Inside a robot's base one battery of 5.3 kg, 165 mm along x and 197 mm along y, has to stand above two drive motors, on a support made twice a year. With the origin at the robot's centre and x to the rear, the support rests on four M5-threaded posts at (-75, ±30) and (20, ±65); the battery's tray is centred on (-27.5, 0) and is held by M4 screws at (-27.5, ±110). A bulkhead stands at x = -121, the flanks of two other batteries run from (-5, ±152) to (166, ±54), and the motors pass 8 mm below the post tops in humid air.

The motors leave only 8 mm below the post tops, so a flat plate suits better than a folded one with lips. I cut it by laser from 3 mm 6061-T6 and anodise it black.

It spans x = -116 to 58 and y = ±120, which supports the whole battery and both tray screws and keeps 5 mm from the bulkhead. The two rear corners are cut back to y = ±98. Left square at ±120, they would run into the neighbouring batteries, whose flanks are at about ±116 there.

The front posts stand well inside the battery's corners. A quarter of the weight, 13 N, at a corner 77 mm from its post bends a 60 mm strip to under 15 MPa, which is little for this alloy. Post holes are 5.5 mm, tray holes 4.5 mm.

The part in build123d (millimetres):

```python
"""Low shelf."""

from functools import cache
from build123d import *

tray_screw_y = 110
shelf_t = 3
low_posts = [(-75, -30), (-75, 30), (20, -65), (20, 65)]
mid_battery_x = -27.5
Z = Vector(0, 0, 1)
UNDER = (Align.CENTER, Align.CENTER, Align.MAX)


def at_z(points, z):
    return [(x, y, z) for x, y in points]


def facing(point, way):
    return Location(Plane(origin=point, z_dir=way))


def holes(points, way, diameter, depth):
    """Holes into a face that looks along way."""
    with Locations(*[facing(p, way) for p in points]):
        Cylinder(diameter / 2, depth, align=UNDER, mode=Mode.SUBTRACT)


def both(half):
    return (-half, half)


def outline(points, radius=0, plane=Plane.XY):
    """A polygon with rounded corners, as a sketch."""
    clockwise = sum(a[0] * b[1] - a[1] * b[0] for a, b in zip(points, points[1:] + points[:1])) < 0
    with BuildSketch(plane) as sketch:
        Polygon(*(points[::-1] if clockwise else points), align=None)
        if radius:
            fillet(sketch.vertices(), radius)
    return sketch.sketch


@cache
def make_low_shelf():
    with BuildPart() as part:
        extrude(outline([(-116, -120), (20, -120), (58, -98), (58, 98), (20, 120), (-116, 120)], 5), shelf_t)
        holes(at_z(low_posts, shelf_t), Z, 5.5, shelf_t)
        holes([(mid_battery_x, y, shelf_t) for y in both(tray_screw_y)], Z, 4.5, shelf_t)
    return part.part


result = make_low_shelf()
```
